Four motor leads, 3.5 and 4 mm thick, pass through the hollow centre of a robot's forearm reducer. The reducer's input shaft spins round them at up to 2,330 rpm, and they must never touch it. Design the guard between them.

Measure from the reducer's output face. Behind it the spinning shaft has a 21 mm bore and ends 62.5 mm back, with open space beyond. In front, a flange is bolted to the output face; it has a recess 30 mm across and 3 mm deep against that face, then a 21 mm hole. Output and flange turn together, slowly, up to 190° each way, and the leads twist by as much. The leads are threaded through with their plugs on, up to 13 × 9 mm. No load beyond the leads' rubbing.

The guard is a thin tube that stays with the slow output while the input spins round it. Its outside is 20 mm, which leaves 0.5 mm all round in the 21 mm bore. Its inside is 17 mm, because a 13 × 9 mm plug measures 15.8 mm across its corners. That leaves a 1.5 mm wall.

The tube reaches 66 mm back from the output face, 3.5 mm past the end of the spinning shaft, so the leads can't rub on its rim. A collar 29.8 mm across and 3 mm thick fills the recess and is trapped there by the bolted flange, so it needs no screws of its own. The recess is just as deep, so nothing squeezes the collar. Turn it to fit, up to 0.1 mm thinner than the recess is deep: any thicker, and it would hold the flange off the output face. With that play and the 0.1 mm round its edge, the tube can stray about 0.3 mm at the shaft's end, within its 0.5 mm gap.

Acetal is slippery and kind to the leads' jackets as they twist. The sleeve is drilled and then turned on a centre, which steadies the thin wall.

CAD program (CadQuery, mm):

```python
"""Cable sleeve."""

import cadquery as cq

SLEEVE_D, SLEEVE_BORE, SLEEVE_L, SLEEVE_FLANGE = 20, 17, 66, (30, 3)
edge = 0.3

# Flange
sleeve = (
    cq.Workplane("XY")
    .circle((SLEEVE_FLANGE[0] - 0.2) / 2)
    .extrude(SLEEVE_FLANGE[1])
    .edges("%CIRCLE")
    .chamfer(edge)
)

# Tube below the flange
sleeve = (
    sleeve.union(cq.Workplane("XY").circle(SLEEVE_D / 2).extrude(-SLEEVE_L))
    .faces("<Z")
    .edges()
    .chamfer(edge)
)

# Bore, chamfered at both ends
sleeve = (
    sleeve.faces("<Z")
    .workplane(origin=(0, 0, -SLEEVE_L))
    .hole(SLEEVE_BORE)
    .edges(cq.selectors.RadiusNthSelector(0))
    .chamfer(edge)
)

result = sleeve
```
